The upper housing of a small floor-dusting robot. Datum: the robot's vertical axis, floor at z = 0, front toward +y; sizes in mm.

- Stay within 260 across and 65 high.
- The base's flange ends at z = 12, radius 113.4; its lip, radius 111.5, rises inside to z = 15.5.
- Self-tapping screws, 2.6 × 8, come up through base sockets 5.9 wide, seats at z = 36, radius 97.6, at 55, 125, 240 and 300° from +x.
- Guide a central button 23 across, top at z = 55, and retain its 26.7 flange (upper face z = 49.2).
- Charging socket: front at y = −112.8, axis z = 14.9, top z = 18.5. Hold it down and admit a plug grip 7.8 across.
- Seat an accent film 0.25 thick, radius 83.5 to 90, round the back.
- Two props end at z = 51, x = ±16, to take a 150 N foot.
- It runs into furniture at 0.2 m/s, the whole robot weighing 0.3 kg, and then pushes with up to 2 N.
- 200,000 a year.

This is a visible cover that bumps furniture all day, at a volume that pays for a mould, so it is injection-moulded ABS with a 1.6 mm wall. The skirt widens from radius 113 to 114 on its way down and so draws off the core.

Four bumpers stand 1 mm out from the skirt. They are hollow behind, which keeps the wall near 1.8 mm there. The blow is harder than the push: it brings ½ × 0.3 × 0.2² = 0.006 J. If no more than a 20 mm square of that wall took it all, bent between two opposite edges, it would peak near 40 N and 19 MPa, under half of the 40 MPa that ABS bears. So the bumpers need no separate buffer.

Four 5.5 mm bosses hang from the roof to z = 36, with 2.2 mm pilot holes for the screws. A sleeve with a 24 mm bore guides the button with 0.5 mm all round and is too narrow for its flange. The roof passes about 0.1 mm over the props, so a foot soon bears on them.

The plug's notch has two steps, 4.4 and 8.8 mm wide, both open downward, so the mould needs no slide. A rib ends 0.1 mm above the socket. The film's recess has 0.2 mm of play round it.

The part in CadQuery (millimetres):

```python
"""Top shell."""

import math
import cadquery as cq

DRAFT = 1  # walls
RIB_DRAFT = 0.6  # ribs, bosses and bores
PLAY = 0.2  # running fit of moulded pieces
LEAD_IN = 0.3
SHELL_WALL = 1.6
DOME_Z, DOME_R = 51.4, 1100
FIELD_R, RING_LIFT = 94, -0.8
RIM_IN, RIM_OUT, RIM_Z, RIM_ROUND = 101.3, 113, 49, 9.5
SKIRT_R, SKIRT_Z = 114, 12
NOTCH_INNER, NOTCH_OUTER, NOTCH_ROUND = 12.4, 10, 4  # half widths, and the rounding of the rim's ends
PANEL_LONG = 70
PANEL_STEPS, STEP_EDGE = [(27.8, 0.9), (25.8, 1.8)], 0.65  # half width, lift
BEZEL_R, BEZEL_FOOT, BEZEL_Z = 18.5, 52.6, 54
BUTTON_R = 11.5
BUTTON_GAP = 0.5
SLEEVE_Z = 50
BUMPER_FOOT, BUMPER_TOP, BUMPER_Z, BUMPER_OUT, BUMPER_ROUND = 40.8, 27.5, 33, 1, 12
TICK_ANGLE, TICK_W, TICK_Z, TICK_OUT = 5, 1.2, 41, 0.7
BUMP_FIRST, BUMP_PITCH, BUMP_W, BUMP_Z, BUMP_OUT = 3, 4, 3.4, 19.5, 0.8
ARC_IN = 83.5
ARC_OUT = 90
ARC_Z = 47.55
ARC_END = [(83, -9.6), (90, -4.6)]  # the line on which the arc ends, beside the outer flute
FLUTE_END_R = 92.8
FLUTES = [  # one half, from the back outward: the four crests that bound three flutes, and their depth
    ([(0, -68.2), (0, -71), (0, -73.9), (0, -77.4)], 0.7),
    ([(18, -64.6), (19, -67.1), (20.2, -69.6), (21.5, -72.8)], 0.7),
    ([(34, -52.6), (36.2, -54.8), (38.4, -56.8), (41, -60.8)], 0.8),
    ([(45, -35), (49, -35.5), (53, -39.2), (58, -44)], 1.1),
    ([(51, -15), (56.5, -15.5), (63.5, -21), (70, -27)], 1.5),
    ([(53.8, 6), (61.3, 4), (70.5, -4), (77.5, -14.5)], 2),
    ([(55, 28), (65.2, 24), (76.5, 10), (83.5, -7.7)], 2.5),
    ([(57.7, 50), (72, 40.5), (83, 20.5), (90, -3.2)], 2.9),
    ([(65, 67.5), (81.5, 51.5), (92, 26.5), (97, 0.5)], 3),
    ([(80, 84), (94, 60), (104, 32), (106, 4)], 3),
]
BOSS_D = 5.5
PILOT_D = 2.2
SHELL_SCREW_R = 97.6
SHELL_SCREW_ANGLES = (55, 125, 240, 300)
SHELL_BOSS_Z = 36
JACK_Y = -112.8
JACK_Z = SKIRT_Z
JACK_H = 6.5
JACK_AXIS = 3.6
JACK_TOP, JACK_PLAY = JACK_Z + JACK_H, 0.1
JACK_NOTCH = [(4.4, 1), (8.8, -1.25)]  # the slot for the barrel and the recess for the grip: width, and where each begins


def polar(radius, angle):
    return radius * math.cos(math.radians(angle)), radius * math.sin(math.radians(angle))


def lean(height, draft=RIB_DRAFT):
    """How far a drafted face moves over that height."""
    return abs(height) * math.tan(math.radians(draft))


def turned(*profile):
    """The solid that an outline of (radius, z) sweeps round the z axis."""
    return cq.Workplane("XZ").polyline(profile).close().revolve(360, (0, 0, 0), (0, 1, 0))


def about_z(body, angle):
    return body.rotate((0, 0, 0), (0, 0, 1), angle)


def post(d, start, end, draft=RIB_DRAFT):
    """A round post or bore, d across at z = start, that widens by its draft toward z = end."""
    return turned((0, start), (d / 2, start), (d / 2 + lean(end - start, draft), end), (0, end))


def bore(d, start, end, draft=0):
    """A hole with a lead-in at its mouth, z = start."""
    way = math.copysign(LEAD_IN, end - start)
    return turned((0, start), (d / 2 + LEAD_IN, start), (d / 2, start + way), (d / 2 - lean(end - start, draft), end), (0, end))


def pilot(start, end):
    """The cored hole that a self-tapping screw cuts its thread in."""
    return bore(PILOT_D, start, end, RIB_DRAFT)


def block(wide, long, root, tip, draft=RIB_DRAFT, at=(0, 0)):
    """A rib or pocket, wide x long at z = root, that narrows by its draft toward z = tip."""
    return cq.Workplane("XY", origin=(*at, root)).rect(wide, long).extrude(tip - root, taper=draft)


def dome(r, lift=0):
    return DOME_Z + lift - DOME_R + math.sqrt(DOME_R**2 - r**2)


def dome_arc(r0, r1, lift):
    """The middle and the end of the dome's arc from r0 to r1."""
    return [(r, dome(r, lift)) for r in ((r0 + r1) / 2, r1)]


def skirt(z):
    """The skirt's outer radius at that height."""
    return SKIRT_R + (RIM_OUT - SKIRT_R) * (z - SKIRT_Z) / (RIM_Z - RIM_ROUND - SKIRT_Z)


def under_dome(lift):
    return (
        cq.Workplane("XZ")
        .moveTo(0, dome(0, lift))
        .threePointArc(*dome_arc(0, 130, lift))
        .lineTo(130, 30)
        .lineTo(0, 30)
        .close()
        .revolve(360, (0, 0, 0), (0, 1, 0))
    )


def shell_body(inset, step_r):
    """Field, ring, rim and skirt: the outside, or with inset the room within."""
    ring, rim_top, round_r = RING_LIFT - inset, RIM_Z - inset, RIM_OUT - RIM_ROUND
    rim_in, step_w = RIM_IN + 0.7 * inset, STEP_EDGE + inset
    return (
        cq.Workplane("XZ")
        .moveTo(0, dome(0, -inset))
        .threePointArc(*dome_arc(0, step_r - step_w, -inset))
        .lineTo(step_r, dome(step_r, ring))
        .threePointArc(*dome_arc(step_r, rim_in, ring))
        .lineTo(rim_in + 0.6, rim_top)
        .lineTo(round_r, rim_top)
        .tangentArcPoint((RIM_OUT - inset, RIM_Z - RIM_ROUND), relative=False)
        .lineTo(SKIRT_R - inset, SKIRT_Z)
        .lineTo(0, SKIRT_Z)
        .close()
        .revolve(360, (0, 0, 0), (0, 1, 0))
        .edges()
        .filter(lambda e: e.geomType() == "CIRCLE" and abs(e.radius() - rim_in - 0.6) < 0.01)
        .fillet(0.5 if inset else 1.2)
    )


def notches(inset):
    """What is taken out of the rim at front and back, where the ring runs out to the edge."""
    inner, outer, flare = NOTCH_INNER + inset, NOTCH_OUTER + inset, NOTCH_INNER + NOTCH_ROUND + inset
    half = [
        (flare + 6, FIELD_R + 1),
        (flare + 6, RIM_IN - 3.3 + inset),
        (inner, RIM_IN + 0.7 + inset),
        (outer - 0.6, SKIRT_R),
    ]
    points = half + [(-x, y) for x, y in half[::-1]]
    outline = cq.Sketch().polygon(points + points[:1]).vertices(">>Y[-2]").fillet(NOTCH_ROUND - inset)
    return (
        cq.Workplane("XY", origin=(0, 0, RIM_Z + 1))
        .placeSketch(outline)
        .extrude(-8, taper=5)
        .cut(under_dome(RING_LIFT - inset))
        .mirror("XZ", union=True)
    )


def panel_step(half, lift):
    spine = cq.Wire.makePolygon([cq.Vector(x, 0, 0) for x in (-PANEL_LONG / 2, 0, PANEL_LONG / 2)])
    outline = cq.Sketch().face(spine.offset2D(half + 0.1)[0], angle=90).clean()
    ball = cq.Workplane(cq.Plane((0, 0, dome(0, lift) - DOME_R), (0, 0, -1), (1, 0, 0))).sphere(DOME_R)
    return (
        cq.Workplane("XY", origin=(0, PANEL_LONG / 2, dome(RIM_IN, lift) - 3))
        .placeSketch(outline)
        .extrude(9, taper=DRAFT)
        .intersect(ball)
        .faces("%SPHERE")
        .edges()
        .chamfer(STEP_EDGE)
    )


def flutes(inset):
    """Three hollow flutes, or with inset the swells that they make inside."""
    rows = [([(-x, y) for x, y in crests], depth) for crests, depth in FLUTES[:0:-1]] + FLUTES
    end_r = FLUTE_END_R + inset
    limit = turned((0, 40), (end_r - 1.6, 40), (end_r + 1.2, 54), (0, 54))
    for k in range(3):
        sections = []
        for crests, depth in rows:
            a, b = (cq.Vector(*p, dome(math.hypot(*p), 0.15 - inset)) for p in crests[k:k + 2])
            bottom, spread = (a + b) * 0.5 - cq.Vector(0, 0, depth), (b - a).normalized() * (0.4 * inset)
            a, b = a - spread, b + spread
            sections.append(cq.Wire.assembleEdges([cq.Edge.makeThreePointArc(a, bottom, b), cq.Edge.makeLine(b, a)]))
        yield cq.Workplane(obj=cq.Solid.makeLoft(sections)).intersect(limit)


def bumper_pad(inset, out):
    """A trapezoid that stands out from the skirt at +x: the bumper, or with inset the hollow behind it."""
    foot, half, top = BUMPER_FOOT - inset, BUMPER_TOP - inset, BUMPER_Z - inset
    r0, r1 = SKIRT_R - inset, skirt(top) - inset
    return (
        cq.Workplane("YZ", origin=(RIM_IN, 0, 0))
        .polyline([(-foot, SKIRT_Z), (foot, SKIRT_Z), (half, top), (-half, top)])
        .close()
        .extrude(20)
        .edges("|X and >Z")
        .fillet(BUMPER_ROUND)
        .intersect(turned((r0 - 0.8, SKIRT_Z), (r0 + out, SKIRT_Z), (r1 + out, top - 1), (r1 + 0.2, top - 0.2), (r1 - 0.8, top - 0.2)))
    )


def bumper():
    """A raised trapezoid on the skirt, with two ticks above it."""
    pad = bumper_pad(0, BUMPER_OUT)
    for angle in (-TICK_ANGLE, TICK_ANGLE):
        pad = pad.union(about_z(skirt_rib(TICK_W, BUMPER_Z - 2, TICK_Z, TICK_OUT), angle))
    return pad


def skirt_rib(wide, foot, top, out):
    """A small upright rib on the skirt at +x, with a sloping top."""
    sections = []
    for z, stands, less in ((foot, out, 0), (top - 1, out, 0.3), (top, -0.3, 0.35 * wide)):
        back, front, half = skirt(z) - 0.8, skirt(z) + stands, (wide - less) / 2
        points = [(back, -half - 0.3, z), (front, -half, z), (front, half, z), (back, half + 0.3, z)]
        sections.append(cq.Wire.makePolygon([cq.Vector(*p) for p in points], close=True))
    return cq.Workplane(obj=cq.Solid.makeLoft(sections, True))


def skirt_bump():
    """A low round rib at the skirt's foot, at +x, with an arched top."""
    sections = []
    for z, part in ((SKIRT_Z, 1), (BUMP_Z - 1.5, 0.94), (BUMP_Z - 0.5, 0.7), (BUMP_Z, 0.25)):
        back, half = skirt(z) - 0.3, part * (BUMP_W / 2 + 0.2)
        a, crest, b = cq.Vector(back, -half, z), cq.Vector(back + part * (BUMP_OUT + 0.3), 0, z), cq.Vector(back, half, z)
        sections.append(cq.Wire.assembleEdges([cq.Edge.makeThreePointArc(a, crest, b), cq.Edge.makeLine(b, a)]))
    return cq.Workplane(obj=cq.Solid.makeLoft(sections, True))


def jack_notch():
    """The skirt's two arched steps in front of the jack, open downward."""
    axis = JACK_TOP - JACK_AXIS
    slot, recess = (
        cq.Workplane("XZ", origin=(0, JACK_Y + start, 0))
        .moveTo(-wide / 2 - 0.2, JACK_Z - 2)
        .lineTo(wide / 2 + 0.2, JACK_Z - 2)
        .lineTo(wide / 2, axis)
        .threePointArc((0, axis + wide / 2), (-wide / 2, axis))
        .close()
        .extrude(6 + start)
        for wide, start in JACK_NOTCH
    )
    return slot.union(recess)


def arc_groove(more):
    (x0, y0), (x1, y1) = ARC_END
    ends = [(x0 - (x1 - x0), y0 - (y1 - y0) + more), (x1 + (x1 - x0), y1 + (y1 - y0) + more), (RIM_OUT, -RIM_OUT)]
    plane = cq.Workplane("XY", origin=(0, 0, ARC_Z))
    sector = plane.polyline(ends[::-1] + [(-x, y) for x, y in ends]).close().extrude(2)
    return (
        cq.Workplane("XY", origin=(0, 0, ARC_Z))
        .circle(ARC_OUT + more)
        .circle(ARC_IN - more)
        .extrude(2)
        .intersect(sector)
        .edges("|Z")
        .fillet(0.5)
    )


def shell_room():
    half, lift = PANEL_STEPS[-1]
    room = (
        shell_body(SHELL_WALL, ARC_IN - 1)
        .union(panel_step(half - SHELL_WALL, lift - SHELL_WALL - 0.3))
        .cut(notches(SHELL_WALL))
    )
    for swell in flutes(SHELL_WALL):
        room = room.cut(swell)
    return room


def make_top_shell():
    hole = BUTTON_R + BUTTON_GAP
    shell = shell_body(0, FIELD_R).cut(notches(0))
    for half, lift in PANEL_STEPS:
        shell = shell.union(panel_step(half, lift))
    pad = bumper()
    for angle in range(0, 360, 90):
        shell = shell.union(about_z(pad, angle))
    clear = math.degrees(math.asin(BUMPER_FOOT / SKIRT_R))
    bumps = [about_z(skirt_bump(), a).val() for a in range(BUMP_FIRST, 360, BUMP_PITCH) if clear < a % 90 < 90 - clear]
    shell = shell.union(cq.Workplane().newObject(bumps))
    shell = shell.cut(arc_groove(PLAY))
    for flute in flutes(0):
        shell = shell.cut(flute)
    shell = shell.cut(shell_room())
    hollow = bumper_pad(SHELL_WALL, BUMPER_OUT - PLAY)
    for angle in range(0, 360, 90):  # the bumpers are hollow behind
        shell = shell.cut(about_z(hollow, angle))

    # bezel, and the button's guide under it
    shell = (
        shell
        .cut(turned((0, BEZEL_FOOT), (BEZEL_R - 0.3, BEZEL_FOOT), (BEZEL_R + 1, BEZEL_Z), (0, BEZEL_Z)))
        .union(turned((0, SLEEVE_Z), (hole + 1.4, SLEEVE_Z), (hole + 1.6, BEZEL_FOOT), (BEZEL_R - 0.6, BEZEL_FOOT), (hole + 0.5, BEZEL_Z), (0, BEZEL_Z)))
        .cut(bore(2 * hole + 0.1, SLEEVE_Z, BEZEL_Z, DRAFT))
    )

    # screw bosses
    ceiling = dome(SHELL_SCREW_R, RING_LIFT - SHELL_WALL)
    for angle in SHELL_SCREW_ANGLES:
        at = (*polar(SHELL_SCREW_R, angle), 0)
        shell = shell.union(post(BOSS_D, SHELL_BOSS_Z, ceiling + 0.6).translate(at))
        shell = shell.cut(pilot(SHELL_BOSS_Z, ceiling).translate(at))

    # the jack's notch, and the rib that holds the jack down
    foot, top, back = JACK_TOP + JACK_PLAY, dome(RIM_IN, RING_LIFT) - 1.2, JACK_Y + 4
    rib = (
        cq.Workplane("YZ")
        .polyline([(back, foot), (back + 0.6, top - 0.6), (-RIM_OUT + 1.9, top - 0.9), (-RIM_OUT + 0.6, RIM_Z - RIM_ROUND), (0.6 - skirt(foot), foot)])
        .close()
        .extrude(2, both=True)
        .intersect(block(1.5, 2 * RIM_Z, top, foot, at=(0, JACK_Y)))
    )
    return shell.cut(jack_notch()).union(rib)


result = make_top_shell()
```
